We need insulation for the slots of a servo motor's stator, between each coil side and the iron, and between coils of different phases sharing a slot. There are two coil sides on each of 12 teeth, so 2.4 million pieces a year.

Take the tooth's centreline as datum, with radii from the motor axis. The flank lies 2.1 mm off it, from the shoe at radius 16 to the yoke at 23.8; the slot's middle is 15° round from the centreline. The stack is 50 mm long. At each end an insulator as wide as the tooth carries the wire 3 mm above the iron.

The coil is wound with this part already in place and fills most of the slot, so thickness costs copper. Expect 120 °C. Wire must keep 2.5 mm from the iron round the stack's ends.

Every tenth of a millimetre here is taken from the copper, so the liner is one strip of 0.2 mm polyester film, cut on a steel-rule die and creased four times.

The creases make it follow shoe, flank and yoke, and leave a flap at each end. The flaps stay open for winding and then fold over the coil along the slot's middle. Measured along the tooth's centreline, one runs from the shoe out to 20 mm and the other from the yoke back to 16.8, so they overlap by about 3 mm and leave no open line to the next coil. As both coils in a slot are wrapped like this, at least two films part the phases.

The strip is 55 mm long and stands 2.5 mm out of the stack at each end, which gives the distance round the iron's edge while staying below the wire's 3 mm seat.

CAD program (CadQuery, mm):

```python
"""Slot liner."""

from math import cos, radians, tan
import cadquery as cq

SLOTS = 12
STACK_L = 50
TOOTH_W = 4.2
SHOE_R = 16
YOKE_R = 23.8
LINER_T, LINER_R, LINER_OVERHANG, LINER_FLAPS = 0.2, 0.2, 2.5, (7, 4)
LINER_L = STACK_L + 2 * LINER_OVERHANG
HALF_SLOT = 180 / SLOTS


def slope(degrees):
    return tan(radians(degrees))


def slot_side(x, gap):
    """The point at x that lies that far short of the slot's middle."""
    return (x, x * slope(HALF_SLOT) - (gap + 0.02) / cos(radians(HALF_SLOT)))


def liner_corners(inset):
    """So far under the liner's outer face: from the tip of its inner flap round shoe, flank and yoke to the tip of its outer flap."""
    shoe, flank, yoke, under = SHOE_R + inset, TOOTH_W / 2 + inset, YOKE_R - inset, inset + LINER_T + 0.02
    return [slot_side(SHOE_R + LINER_FLAPS[1], under), slot_side(shoe, under), (shoe, flank), (yoke, flank),
            slot_side(yoke, inset), slot_side(YOKE_R - LINER_FLAPS[0], inset)]


def make_slot_liner():
    """A creased strip of polyester film beside the tooth on +x. Its flaps are folded over the wound coil and overlap by 3,
    so that they part it from the next phase, and no way from wire to iron is shorter than 2.7."""
    outer, inner = liner_corners(0), liner_corners(LINER_T)
    liner = (
        cq.Workplane("XY", origin=(0, 0, -LINER_L / 2))
        .polyline(outer + inner[::-1])
        .close()
        .extrude(LINER_L)
    )
    for corners, radius in ((outer, LINER_R + LINER_T), (inner, LINER_R)):
        creases = [liner.edges(cq.selectors.NearestToPointSelector((x, y, 0))).val() for x, y in corners[1:-1]]
        liner = liner.newObject(creases).fillet(radius)
    return liner


result = make_slot_liner()
```
